Design the metal grid that carries the paste of a negative battery plate and collects its current; 140,000 a year are needed, from a foundry that has no lead. The plate stands upright in dilute sulphuric acid on four plastic ribs, between tubular plates whose faces are 11.5 mm apart, and each side needs 3.5 mm of that for acid and a separator 191.5 mm wide and 244 mm high, which must overlap the plate at the sides and top. Measured from the plate's foot, a cast connecting bar 34 mm wide runs across the plates from 258 to 272 mm up, centred 56 mm to one side of the plate's middle, and takes up to 133 A from each plate for a moment when an inverter starts.

This grid must hold paste in a 4.5 mm thick plate and bring 133 A to a bar off to one side. It is die cast, parted through the middle of its thickness. Zinc is what this foundry can cast, but the acid attacks it, so these grids serve only for dry fit and handling trials. A working plate needs lead, and dies cut for its shrinkage.

At 182 x 234 mm, the plate leaves the separators 4.75 mm proud at each side and 10 mm at the top. The frame is 3 mm wide, but 8 mm along the top, where about three quarters of the current runs to the lug: 100 A / 36 mm² = 2.8 A/mm². The 22 mm lug enters the bar by 6 mm and has 8 mm root radii.

The wires are diamonds, widest at the parting plane, so they release from both die halves and lock the paste in. They lie 0.8 mm under its surface. An upright wire reaches 133 A / 6 / 3.6 mm², about 6 A/mm², accepted for a brief start.

CAD program (CadQuery, mm):

```python
"""Negative grid."""

import cadquery as cq

CAST_DRAFT = 3
POST_Y = 56
PLATE_Z = 20
PLATE_W = 182
PLATE_H = 234
LUG_W = 22
LUG_DIP = 6
GROWTH_ROOM = 24  # between plates and straps, a tenth of a positive's height
NEGATIVE_T, FRAME_W, FRAME_TOP = 4.5, 3, 8
WIRE_COVER, WIRE_SHARE, COLUMNS, ROWS = 0.8, 0.55, 6, 12
STRAP_Z = PLATE_Z + PLATE_H + GROWTH_ROOM
LUG_TOP = STRAP_Z + LUG_DIP - PLATE_Z


def parted(outline, thickness):
    """An outline thickened both ways from the mould's parting plane, with draft."""
    return outline.extrude(thickness / 2, taper=CAST_DRAFT).mirror("YZ", union=True)


def plate_blank(thickness, bottom):
    """A plate's outline from bottom upward, with its lug toward -y."""
    lug_left, lug_right = -POST_Y - LUG_W / 2, -POST_Y + LUG_W / 2
    outline = (
        cq.Workplane("YZ")
        .moveTo(-PLATE_W / 2, bottom)
        .lineTo(PLATE_W / 2, bottom)
        .lineTo(PLATE_W / 2, PLATE_H)
        .lineTo(lug_right + FRAME_TOP, PLATE_H)
        .tangentArcPoint((lug_right, PLATE_H + FRAME_TOP), relative=False)
        .lineTo(lug_right, LUG_TOP)
        .lineTo(lug_left, LUG_TOP)
        .lineTo(lug_left, PLATE_H + FRAME_TOP)
        .tangentArcPoint((lug_left - FRAME_TOP, PLATE_H), relative=False)
        .lineTo(-PLATE_W / 2, PLATE_H)
        .close()
    )
    return parted(outline, thickness)


def grid_window():
    """The room inside a negative grid's frame."""
    height = PLATE_H - FRAME_W - FRAME_TOP
    outline = cq.Sketch().rect(PLATE_W - 2 * FRAME_W, height).vertices().fillet(FRAME_W)
    return (
        cq.Workplane("YZ", origin=(-NEGATIVE_T / 2, 0, FRAME_W + height / 2))
        .placeSketch(outline)
        .extrude(NEGATIVE_T / 2, taper=CAST_DRAFT)
        .mirror("YZ", (0, 0, 0), union=True)
    )


def grid_wires():
    """The lattice of diamond wires that lies buried in the paste"""
    deep, wide = NEGATIVE_T / 2 - WIRE_COVER, WIRE_SHARE * NEGATIVE_T / 2
    section = [(deep, 0), (0, wide), (-deep, 0), (0, -wide), (deep, 0)]
    columns = cq.Sketch().rarray(1, PLATE_W / COLUMNS, 1, COLUMNS - 1).polygon(section)
    rows = (
        cq.Sketch()
        .push([(0, row * PLATE_H / ROWS) for row in range(1, ROWS)])
        .polygon(section)
    )
    upright = (
        cq.Workplane("XY", origin=(0, 0, FRAME_W / 2))
        .placeSketch(columns)
        .extrude(PLATE_H - FRAME_W)
    )
    level = (
        cq.Workplane("XZ")
        .placeSketch(rows)
        .extrude((PLATE_W - FRAME_W) / 2, both=True)
    )
    return upright.union(level)


def make_negative_grid():
    return (
        plate_blank(NEGATIVE_T, 0)
        .rotate((0, 0, 0), (0, 0, 1), 180)
        .cut(grid_window())
        .union(grid_wires())
    )


result = make_negative_grid()
```
